We need a mount that ties a wire anchor to a cloth glove finger. Zero is the anchor's first leg, at the cloth. The anchor is of 1.5 mm wire. Its legs rise at 0 and 20 mm, and its foot is two parallel wires between them, 2.5 mm either side of the middle and 1.6 mm above the cloth. The bends up to the legs have a centreline radius of 2.2 mm. The anchor goes on from the side by hand after the glove is sewn, stays on in use, and comes off again for every wash. It carries up to 21 N along the finger, 11 mm above the cloth, on every stroke: 200 a day for two years. The cloth is curved to about R 15. The parts above leave 5 mm of height. Yearly need: 120,000.

The load tips the mount with 21 N × 11 mm. The sole presses on the cloth at one end, and the farthest stitches pull 15.2 mm away from there, which makes a couple of about 15 N. The sole is therefore stiff and nearly as long as the anchor's foot. It is 16 mm wide, curved to R 15 underneath, and sewn through two rows of five holes.

A tongue covers the wire's foot and is open on one side. The slot is 1.6 mm high, and a 0.5 mm barb at its mouth makes the tongue lift by 0.4 mm as the wire passes. That strains the tongue, which is 1.4 mm thick, by about 2% where it meets its root (1.5 × 1.4 mm × 0.4 mm / (6.6 mm)²), from which acetal springs back at every wash.

Every stroke also bends the tongue's root, so the root is 1.7 mm thick and meets the slot in R 0.75, the wire's own radius. The tongue's rounded ends sit in the wire's bends and stop the anchor lengthwise.

Injection moulding with two slides forms the slot, which is drafted from its middle to both ends. The whole part stands 3.8 mm above the cloth.

The model, in build123d:

```python
"""Long patch. Along x from its anchor's first leg, which carries the first eye, with the cloth at z = 0. The tables and functions also serve the glove's other patches."""

import math
from collections import namedtuple
from build123d import *

BELLOWS = {"Joint bellows": (43, 47), "Arched bellows": (49, 62), "Tip bellows": (42, 52)}
LONG = 20
SHORT = 17
STAND = 11  # from the load's line, through the anchor's eyes, down to the cloth
NAIL_STAND, NAIL_TILT = 13, 18  # a long finger's last bellows curls on over the fingertip: its eye stands higher, and leans forward
WIRE_D, WIRE_BEND, RAIL_HALF = 1.5, 2.2, 2.5
Anchor = namedtuple("Anchor", "foot eyes stand lean hand")
ANCHORS = {"Long anchor": Anchor(LONG, 2, STAND, 0, 1), "Short anchor": Anchor(SHORT, 2, STAND, 0, 1),
           "Tip anchor": Anchor(10, 1, STAND, 0, 1), "Nail anchor": Anchor(14, 1, NAIL_STAND, NAIL_TILT, -1)}
SOLE_T, SOLE_FLAT, PATCH_RIM, PATCH_CORNER, TONGUE_T, TONGUE_EDGE, SLOT_PLAY, PATCH_BARB = 0.8, 5, 1, 2, 1.4, 0.6, 0.1, 0.5
SLOT_DRAFT, SLOT_CORNER = 0.6, WIRE_D / 2  # toward the tongue's root, which every stroke bends, the slot is as round as the wire
TIP_HAUNCH, TIP_RAMP = 0.6, 4.5  # a tip patch's short tongue thickens toward its root, and that runs out into the sole
CUFF_SOLE_T = 1.1  # a cuff patch takes a knuckle's whole thrust, and its flat sole has no thick flanks: it is thicker in the middle
NEEDLE_D, NEEDLE_IN, NEEDLE_PITCH = 1.2, 1.5, 3
PATCHES = {"Long patch": ("Long anchor", 0.8, LONG - 0.8, 16, 15), "Cuff patch": ("Long anchor", 0.8, LONG - 0.8, 17, 80), "Finger patch": ("Short anchor", 0.8, SHORT - 0.8, 16, 14),
           "Tip patch": ("Tip anchor", -10, 11, 15.5, 12.5), "Nail patch": ("Nail anchor", -0.4, 20, 15.5, 12.5)}


def tan(degrees):
    return math.tan(math.radians(degrees))


def trim(x=(-300, 300), y=(-300, 300), z=(-300, 300)):
    """A box between the given limits."""
    return Solid.make_box(x[1] - x[0], y[1] - y[0], z[1] - z[0], Plane((x[0], y[0], z[0])))


def flat(corners):
    """An outline from its corners, anticlockwise; a third figure rounds the corner."""
    with BuildSketch() as outline:
        Polygon(*[c[:2] for c in corners], align=None)
        for x, y, radius in (c for c in corners if len(c) == 3):
            fillet(outline.vertices().sort_by_distance((x, y, 0))[0], radius)
    return outline.sketch


SLOT_HIGH = WIRE_D + SLOT_PLAY
RAIL_UP, TONGUE_UP, PATCH_HIGH = SOLE_T + SLOT_HIGH / 2, SOLE_T + SLOT_HIGH, SOLE_T + SLOT_HIGH + TONGUE_T
TIP_BOW = BELLOWS["Tip bellows"][0] / math.radians(BELLOWS["Tip bellows"][1]) - STAND  # radius of the cloth under a last bellows


def along_cloth(kind, section, reach):
    """A section across x, drawn along the cloth under a patch: straight, but bowed where a tip patch runs back under its bellows."""
    face, bow = (Plane.YZ * section).face(), Axis((0, 0, -TIP_BOW), (0, 1, 0))
    behind = Solid.make_loft([face.outer_wire().rotate(bow, turn) for turn in range(-30, 1, 10)]) if kind == "Tip patch" else Solid.extrude(face, (-reach, 0, 0))
    return Solid.extrude(face, (reach, 0, 0)) + behind


def under_sole(kind, y):
    """The height of a sole's underside, y from its middle."""
    radius, thick = PATCHES[kind][-1], CUFF_SOLE_T if kind == "Cuff patch" else SOLE_T
    return SOLE_T - thick + math.sqrt(radius**2 - y**2) - radius


def tongue_ends(kind):
    """The tongue's round ends lie in the wire's bends, and stop the anchor lengthwise; past a single eye it covers the foot's cross leg."""
    anchor = ANCHORS[PATCHES[kind][0]]
    start = WIRE_BEND * tan(45 - anchor.lean / 2) - RAIL_UP * tan(anchor.lean) - TONGUE_T
    return start, anchor.foot - start if anchor.eyes == 2 else anchor.foot + 1


def patch_slot(kind, side):
    """Half of the room under a tongue, drafted from its middle to one end; where the wire bends up to an eye, it follows round that end."""
    front, rear = tongue_ends(kind)
    half, reach, top = (rear - front - SLOT_PLAY) / 2, 50, PATCH_HIGH + TONGUE_T
    if side < 0 or ANCHORS[PATCHES[kind][0]].eyes == 2:
        roof = [(reach, top), (half, top), (half, TONGUE_UP + half * tan(SLOT_DRAFT), TONGUE_T)]
    else:
        roof = [(reach, TONGUE_UP + reach * tan(SLOT_DRAFT))]
    corners = [(0, TONGUE_UP), (0, SOLE_T), (reach, SOLE_T - reach * tan(SLOT_DRAFT)), *roof]
    outline = flat([((front + rear) / 2 + side * x, *rest) for x, *rest in corners[::side]])
    with BuildPart() as slot:
        extrude(Plane.XZ * outline, RAIL_HALF + SLOT_HIGH / 2, both=True)
        fillet(slot.faces().sort_by(Axis.Y)[0].edges() - slot.faces().sort_by(Axis.X)[::side][0].edges(), SLOT_CORNER)
    return slot.part


kind = "Long patch"

(name, start, end, wide, radius), (front, rear) = PATCHES[kind], tongue_ends(kind)
anchor, slot, side = ANCHORS[name], RAIL_HALF + SLOT_HIGH / 2, wide / 2 + 0.2
edge, root_top = under_sole(kind, side), PATCH_HIGH + TIP_HAUNCH * (kind == "Tip patch")
with BuildSketch() as sole:
    with BuildLine():
        ThreePointArc((-side, edge), (0, under_sole(kind, 0)), (side, edge))
        Polyline((side, edge), (side, edge + PATCH_RIM), (SOLE_FLAT, SOLE_T), (-SOLE_FLAT, SOLE_T), (-side, edge + PATCH_RIM), (-side, edge))
    make_face()
catch = [(slot - 0.2, TONGUE_UP), (slot, TONGUE_UP - PATCH_BARB), (slot + 0.3, TONGUE_UP - PATCH_BARB), (SOLE_FLAT - 0.1, TONGUE_UP + 0.1)]
with BuildPart() as patch:
    with BuildSketch():
        with Locations(((start + end) / 2, 0)):
            RectangleRounded(end - start, wide, PATCH_CORNER)
            with GridLocations(NEEDLE_PITCH, wide - 2 * NEEDLE_IN, int((end - start - 1) / NEEDLE_PITCH), 2):
                Circle(NEEDLE_D / 2, mode=Mode.SUBTRACT)
    extrude(amount=radius, both=True)
    add(along_cloth(kind, sole.sketch, 30), mode=Mode.INTERSECT)
    with BuildSketch(Plane.YZ.offset(front)):
        Polygon((-SOLE_FLAT, TONGUE_UP), *catch, (SOLE_FLAT - 0.1, PATCH_HIGH - TONGUE_EDGE), (SOLE_FLAT - 0.9, PATCH_HIGH), (0.8 - SOLE_FLAT, root_top), (-SOLE_FLAT, root_top - TONGUE_EDGE), align=None)
    tongue = extrude(amount=rear - front, mode=Mode.PRIVATE)
    bends = [front + TONGUE_T, rear - TONGUE_T if anchor.eyes == 2 else rear + TONGUE_T]
    with BuildSketch(Plane.XZ):
        with Locations((sum(bends) / 2, PATCH_HIGH)):
            SlotCenterToCenter(bends[1] - bends[0], 2 * TONGUE_T)
            Rectangle(bends[1] - bends[0], 2 * PATCH_HIGH)
    add(tongue & extrude(amount=wide, both=True, mode=Mode.PRIVATE))
    # The tongue's root runs out to the round ends, where the wire bears; a single eye's cross leg lies behind it
    add(tongue & trim(y=(-SOLE_FLAT, -RAIL_HALF)))
    add(trim((front, rear if anchor.eyes == 2 else anchor.foot - SLOT_HIGH / 2), (-SOLE_FLAT, -RAIL_HALF), (SOLE_T, TONGUE_UP)))
    if kind == "Tip patch":
        with BuildSketch(Plane.XZ.offset(RAIL_HALF)):
            Polygon((front - TIP_RAMP, 0), (front, 0), (front, root_top - TONGUE_EDGE), align=None)
        extrude(amount=SOLE_FLAT - RAIL_HALF)
    add([patch_slot(kind, side) for side in (-1, 1)], mode=Mode.SUBTRACT)
    if anchor.hand < 0:
        mirror(about=Plane.XZ, mode=Mode.REPLACE)

result = patch.part
```
